So that three gripping arms close by the same amount, each is tied to a common turning ring by a part like this, 30 a year in all. It joins two parallel 10 mm dowels, one in the ring and one in the arm, 167 mm apart, and all three must match in length. It carries up to 0.8 kN in push or pull when one arm's cylinder is weak, turns a few tens of degrees on the dowels, and has 7.3 mm of height below a cover plate that closes the space.

The three arms centre a wheel only as well as these parts agree in length. I therefore cut them by laser and ream all three in one jig, which makes equal length a matter of the jig and not of each cut.

It is a straight bar of 6.35 mm S235, 20 mm wide with round ends. That leaves about 0.9 mm under the cover plate, which also keeps the link on its dowels, so no clips are needed.

Each end has a 12 mm hole for a thin bronze bush 6 mm long. At 0.8 kN the bush sees 13 MPa, and the steel beside it 800 N over 51 mm², or 16 MPa. In push the bar would buckle only near 30 kN.

CAD program (build123d, mm):

```python
"""Grip link. Drops over a dowel in the ring and one in the arm; the cover plate keeps it on."""

import functools
from build123d import *

THIN_PLATE = 6.35
LINK_L = 167
LINK_W = 20
LINK_BUSH_D = 12
LINK_EYES = [(0, 0), (LINK_L, 0)]


@functools.cache
def link_outline():
    with BuildSketch() as outline:
        with Locations((LINK_L / 2, 0)):
            SlotCenterToCenter(LINK_L, LINK_W)
    return outline.sketch


with BuildPart() as link:
    extrude(link_outline(), THIN_PLATE)
    with Locations(*LINK_EYES):
        Hole(LINK_BUSH_D / 2)

result = link.part
```
